Deep inside the plunger knob of a pipette, this part clamps the acetal knob to the volume screw and must come undone for service. From the knob's inner floor, the screw's stainless M4 x 0.7 stud is threaded from 0.5 mm below to 6 mm above, and comes up through a hexagonal hole 4.5 mm across flats; the pocket round it is 7.6 mm wide at the floor and can be reached only from its open top, 26 mm up. It is tightened to 0.2 N m, sees room air and some ethanol vapour, and 100,000 a year are needed.

A spanner can't get round a nut at the bottom of a 7.6 mm pocket, so this one is round and driven from its end face. It is 7.4 mm across, which leaves 0.1 mm a side.

A slot 1 mm wide and 1 mm deep crosses the top. The stud stands through the middle of it, so a forked driver turns the nut by the 1.7 mm left on each side. At 0.2 N m each side takes 200 / 5.7 = 35 N on 1.7 mm², about 21 MPa, which metal carries.

I turn it from free-cutting brass, which taps cleanly and doesn't seize on a stainless stud. The height of 5.5 mm gives nearly eight turns of thread and ends 0.5 mm below the stud's tip.

The torque clamps with roughly 200 / (0.2 x 4) = 250 N. Over the 25 mm² that bear beside the hexagonal hole, this is 10 MPa on the acetal, and a narrower nut would press harder.

The part in FreeCAD (millimetres):

```python
"""Lock nut."""

import FreeCAD as App
import Part
from FreeCAD import Vector

STUD_D = 4
LOCK_D = 7.4
LOCK_H = 5.5
LOCK_SLOT = 1
EDGE_BREAK = 0.3

nut = Part.makeCylinder(LOCK_D / 2, LOCK_H)
top_edge = [e for e in nut.Edges if abs(e.CenterOfMass.z - LOCK_H) < 1e-6]
nut = nut.makeChamfer(EDGE_BREAK, top_edge)
nut = nut.cut(Part.makeCylinder(STUD_D / 2, LOCK_H + 2, Vector(0, 0, -1)))
slot = Part.makeBox(
    2 * LOCK_D, LOCK_SLOT, 2 * LOCK_SLOT,
    Vector(-LOCK_D, -LOCK_SLOT / 2, LOCK_H - LOCK_SLOT),
)
nut = nut.cut(slot)

result = nut
Part.show(result)
```
